The top bar of a toy numeral 5 is split in its middle plane into two flaps that fold down as the flanks of a gun, and this is the front one. From the numeral's lower left corner in that plane, the bar runs from a seam at Y 36.5 to Y 55, is 49 mm wide, and reaches Z 9 at the face; a slot cuts it below Y 41, right of X 34. It turns on a 1.5 mm pin along X at Y 38.9, Z 7, from X 7.2 to 23.2, whose last 2.5 mm are knurled to 1.63. The link on that pin runs from X 10.15 to 18.85, reaches 3 mm past it and drags with up to 20 N mm. Inside, a panel with 1.3 mm holes at X 28.4, Y 51.6 and X 4, Y 39.3 lies from Z 4.3 to 5.3 and carries an 18 mm wheel. The rear flap has 1.5 mm pegs, 0.8 long, at Y 52.7, X 3.5 and 46.7.

An open ABS shell with 1.3 walls leaves the inside free for the wheel and lets the panel be cemented in. It moulds with its opening toward the middle plane.

The pin comes from the right, where the numeral's slot gives access. A 1.8 way starts there and narrows to a blind 1.54 seat, so the shank slides in and only the knurl bites, in the lug to the right of the link. The link's window ends 3.2 above the pin, 0.2 beyond the link's end.

The lower edge is rounded at 2.35 about the pin, so the flap can turn past the body at the seam. Two posts end at Z 5.3 to seat the panel, and their 1.2 pegs enter its holes. Sockets of 1.8 take the rear flap's pegs with 0.15 play all round and line the halves up when shut. Five imitation rivets and two shallow top panels are decoration.

The part in FreeCAD (millimetres):

```python
"""Front fender."""

import math
import FreeCAD as App
import Part
from FreeCAD import Vector

WIDTH, HEIGHT, HALF = 49, 55, 9
CORNER, SMALL_CORNER = 4.5, 2
SEAM_Y = 36.5
UPPER_SLOT_X, UPPER_SLOT_Y = 34, 41
LOWER_SLOT_Y, HOOK_X, HOOK_Y = (21.5, 25.5), (16, 22.5), 17.5
BORDER, BORDER_RISE, BORDER_FILLET, BEVEL = 3.2, 0.3, 0.4, 0.7
SEAM_BEVEL = 0.35
WALL, RIB, DRAFT = 1.3, 1, 1
PLAY, SEAT = 0.15, 0.05  # beside a moving piece, and beside a cemented one
FLOOR_R = 0.4
SLOPE = math.tan(math.radians(DRAFT))
FIELD_Z = HALF - BORDER_RISE
FLOOR_Z = FIELD_Z - WALL
BODY_TOP = SEAM_Y - PLAY
FENDER_FOOT = SEAM_Y + PLAY
OUTSIDE = 2  # how far a cutter runs past the piece
PIN_SEAT_D = 1.54
PIN_WAY_D = 1.8
FENDER_PIN_L = 16
PIN_Z = 7
LINK_PITCH = 4.8
KNUCKLE_R = 2.35  # hinged seams are rounded about their pins and so wider, to let body and flap pass at any angles
FENDER_LINK_X = (10, 19)
LINK_FACE = FIELD_Z - PIN_Z  # from the pin to the link's face, which is flush with the field inside the raised border
LINK_NOSE = 3
LINK_END_PLAY = 0.2
SILL_L, SILL_DEPTH = 1, 0.25  # the slope at a window's end
LUG_Z = PIN_Z - LINK_FACE
FENDER_PIN_X = 7.2
FENDER_LUG_X = (FENDER_PIN_X - RIB, FENDER_PIN_X + FENDER_PIN_L)
FENDER_PIN_Y = SEAM_Y + LINK_PITCH / 2
NOSE_ROOM = LINK_NOSE + LINK_END_PLAY
PEG_D = 1.5
PEG_BOSS_D = 4  # the socket that a peg enters
FENDER_PEGS = [(3.5, 52.7), (46.7, 52.7)]
RIVET_D, RIVET_H, RIVET_Z, RIVET_Y, RIVET_PITCH, RIVETS = 1.4, 0.4, 4.5, 38.9, 3, 5
TOP_PANELS_X, TOP_PANEL_HALF, TOP_PANEL_DEPTH = [(24, 31), (38, 45.5)], 4.2, 0.35
STAY_X, STAY_Y = (30.5, 31.7), 49.6
PANEL_Z = 4.3
PANEL_PEGS, PANEL_PEG_D, PANEL_POST_D = [(28.4, 51.6), (4, 39.3)], 1.2, 2.6
RELIEF = 0.3
NUMERAL = [
    (CORNER, 0), (WIDTH - CORNER, 0), (WIDTH, CORNER), (WIDTH, BODY_TOP - CORNER), (WIDTH - CORNER, BODY_TOP),
    (UPPER_SLOT_X, BODY_TOP), (UPPER_SLOT_X, UPPER_SLOT_Y), (WIDTH, UPPER_SLOT_Y), (WIDTH, HEIGHT),
    (SMALL_CORNER, HEIGHT), (0, HEIGHT - SMALL_CORNER), (0, LOWER_SLOT_Y[1] + SMALL_CORNER), (SMALL_CORNER, LOWER_SLOT_Y[1]),
    (HOOK_X[1], LOWER_SLOT_Y[1]), (HOOK_X[1], HOOK_Y), (HOOK_X[0], HOOK_Y), (HOOK_X[0], LOWER_SLOT_Y[0]), (0, LOWER_SLOT_Y[0]), (0, CORNER),
]
FIELD_EDGE = [*NUMERAL[:9], (0, HEIGHT), (0, LOWER_SLOT_Y[1]), *NUMERAL[13:]]
FENDER_ROOM = [(0, SEAM_Y - OUTSIDE), (UPPER_SLOT_X, SEAM_Y - OUTSIDE), *NUMERAL[6:11]]
X_DIR, Z_DIR = Vector(1, 0, 0), Vector(0, 0, 1)


def rect(x0, x1, y0, y1):
    return [(x0, y0), (x1, y0), (x1, y1), (x0, y1)]


def inset(points, by):
    """An anticlockwise outline with every edge moved inward."""
    moved = []
    for before, corner, after in zip(points[-1:] + points, points, points[1:] + points[:1]):
        a = (Vector(*corner, 0) - Vector(*before, 0)).normalize()
        b = (Vector(*after, 0) - Vector(*corner, 0)).normalize()
        reach = by / (1 + a.dot(b))
        moved.append((corner[0] - (a.y + b.y) * reach, corner[1] + (a.x + b.x) * reach))
    return moved


def sketch(points, height=0, radius=0):
    """An anticlockwise outline at a height, its corners rounded to the radius."""
    corners = [Vector(x, y, height) for x, y in points]
    if not radius:
        return Part.makePolygon(corners + corners[:1])
    arcs = []
    for before, corner, after in zip(corners[-1:] + corners, corners, corners[1:] + corners[:1]):
        a, b = (corner - before).normalize(), (after - corner).normalize()
        half_turn = a.getAngle(b) / 2
        reach = radius * math.tan(half_turn)
        middle = corner + (b - a).normalize() * (radius / math.cos(half_turn) - radius)
        arcs.append((corner - a * reach, middle, corner + b * reach))
    edges = []
    for arc, following in zip(arcs, arcs[1:] + arcs[:1]):
        edges.append(Part.Arc(*arc).toShape())
        edges.append(Part.LineSegment(arc[2], following[0]).toShape())
    return Part.Wire(edges)


def loft(sections):
    return Part.makeLoft(sections, True, True)


def drafted(points, start, end):
    """The two sections of a block or pocket that narrows by the draft from start to end."""
    return [sketch(points, start), sketch(inset(points, abs(end - start) * SLOPE), end)]


def bevelled(points, bevel):
    """The sections of half the numeral's thickness: drafted sides, and a bevel round the face."""
    lean = (HALF - bevel) * SLOPE
    return [*drafted(points, 0, HALF - bevel), sketch(inset(points, lean + bevel), HALF)]


def dome_radius(d, height):
    return (d * d / 4 + height * height) / (2 * height)


FENDER_HOLLOWS = [
    (inset(FENDER_ROOM, WALL), FLOOR_Z),
    (rect(STAY_X[1], WIDTH - WALL, SEAM_Y, STAY_Y), LUG_Z),  # the walls round the upper slot are low
    (rect(UPPER_SLOT_X - RIB / 2, WIDTH - WALL, UPPER_SLOT_Y - RIB / 2, STAY_Y), PIN_Z - RIB / 2),
    *[(rect(x0, x1, HEIGHT - TOP_PANEL_DEPTH, HEIGHT + OUTSIDE), TOP_PANEL_HALF) for x0, x1 in TOP_PANELS_X],  # shallow panels in the top
]


def hollow(outline, depth):
    """A drafted room from the middle plane; one that reaches a shell's floor is rounded there."""
    room = loft(drafted(outline, 0, depth))
    if depth == FLOOR_Z:
        room = room.makeFillet(FLOOR_R, [e for e in room.Edges if e.CenterOfMass.z > depth - 0.01])
    return room


def fender_pin_seat(y):
    """The blind seat of a fender pin, and its wider way in from the right."""
    size = (PIN_WAY_D - PIN_SEAT_D) / 2
    mouth = FENDER_LUG_X[1]
    return [
        Part.makeCylinder(PIN_SEAT_D / 2, FENDER_PIN_L, Vector(FENDER_PIN_X, y, PIN_Z), X_DIR),
        Part.makeCone(PIN_SEAT_D / 2, PIN_WAY_D / 2, size, Vector(mouth - size, y, PIN_Z), X_DIR),
        Part.makeCylinder(PIN_WAY_D / 2, WIDTH, Vector(mouth, y, PIN_Z), X_DIR),
    ]


def numeral_half():
    """The skin that the shells and flaps are cut from: the front half of the numeral, with its raised border."""
    skin = loft(bevelled(NUMERAL, BEVEL))
    field = [
        sketch(inset(FIELD_EDGE, BORDER), HALF, BORDER_FILLET),
        sketch(inset(FIELD_EDGE, BORDER + BORDER_RISE), FIELD_Z, BORDER_FILLET),
    ]
    return skin.cut(loft(field))


def rivet(d):
    """An imitation rivet head on Z = 0, with a root that sinks into the wall."""
    radius = dome_radius(d, RIVET_H)
    root = Part.makeCylinder(d / 2, RELIEF + RIVET_H, Vector(0, 0, -RELIEF))
    return root.common(Part.makeSphere(radius, Vector(0, 0, RIVET_H - radius)))


def fender():
    """Half of the numeral's top bar; its inside is a flank of the gun."""
    link_x = FENDER_LINK_X
    link_l = link_x[1] - link_x[0]
    flap = numeral_half().common(loft(bevelled(rect(-OUTSIDE, WIDTH + OUTSIDE, FENDER_FOOT, HEIGHT + OUTSIDE), SEAM_BEVEL)))
    # What the seam loses outside its knuckle
    reach = KNUCKLE_R + RELIEF
    seam_corner = Part.makeBox(WIDTH, reach, HALF - PIN_Z, Vector(0, FENDER_PIN_Y - reach, PIN_Z))
    knuckle = Part.makeCylinder(KNUCKLE_R, WIDTH + 2 * OUTSIDE, Vector(-OUTSIDE, FENDER_PIN_Y, PIN_Z), X_DIR)
    flap = flap.cut(seam_corner.cut(knuckle))
    for outline, depth in FENDER_HOLLOWS:
        flap = flap.cut(hollow(outline, depth))
    # Stay under the top
    stay = loft(drafted(rect(STAY_X[0] - SEAT * 2, STAY_X[1] + SEAT * 2, STAY_Y, HEIGHT - RIB / 2), FLOOR_Z, 0))
    flap = flap.fuse(stay).removeSplitter()
    # Posts of the wheel panel
    for x, y in PANEL_PEGS:
        post = Part.makeCylinder(PANEL_POST_D / 2, FLOOR_Z - LUG_Z, Vector(x, y, LUG_Z))
        peg = Part.makeCylinder(PANEL_PEG_D / 2, LUG_Z - PANEL_Z, Vector(x, y, PANEL_Z + PLAY))
        flap = flap.fuse(post.fuse(peg)).removeSplitter()
    # Hinge: housing, window, and the pin's way in through the slot
    housing_y = FENDER_FOOT + PLAY
    window_end = FENDER_PIN_Y + NOSE_ROOM
    housing = Part.makeBox(
        FENDER_LUG_X[1] - FENDER_LUG_X[0], window_end + WALL - housing_y, FLOOR_Z - LUG_Z,
        Vector(FENDER_LUG_X[0], housing_y, LUG_Z))
    flap = flap.fuse(housing).removeSplitter()
    flap = flap.cut(Part.makeBox(link_l, window_end - SEAM_Y, HALF, Vector(link_x[0], SEAM_Y, 0)))
    sill = Part.makePolygon([
        Vector(link_x[0], window_end, FIELD_Z - SILL_DEPTH),
        Vector(link_x[0], window_end + SILL_L, FIELD_Z),
        Vector(link_x[0], window_end, FIELD_Z),
        Vector(link_x[0], window_end, FIELD_Z - SILL_DEPTH),
    ])
    flap = flap.cut(Part.Face(sill).extrude(Vector(link_l, 0, 0)))
    for cutter in fender_pin_seat(FENDER_PIN_Y):
        flap = flap.cut(cutter)
    # Rivets on the end
    head = rivet(RIVET_D)
    outward = App.Rotation(Z_DIR, Vector(-1, 0, 0))
    for k in range(RIVETS):
        place = App.Placement(Vector(RIVET_Z * SLOPE, RIVET_Y + k * RIVET_PITCH, RIVET_Z), outward)
        flap = flap.fuse(head.transformed(place.toMatrix()))
    return flap.removeSplitter()


flap = fender()
socket_r = PEG_D / 2 + PLAY
socket_depth = LUG_Z + RIB

for x, y in FENDER_PEGS:
    foot = Vector(x, y, 0)
    flap = flap.fuse(Part.makeCone(PEG_BOSS_D / 2 - FLOOR_Z * SLOPE, PEG_BOSS_D / 2, FLOOR_Z, foot)).removeSplitter()
    flap = flap.cut(Part.makeCone(socket_r, socket_r - socket_depth * SLOPE, socket_depth, foot))
    flap = flap.cut(Part.makeCone(socket_r + PLAY, socket_r, PLAY, foot))

result = flap.removeSplitter()
Part.show(result)
```
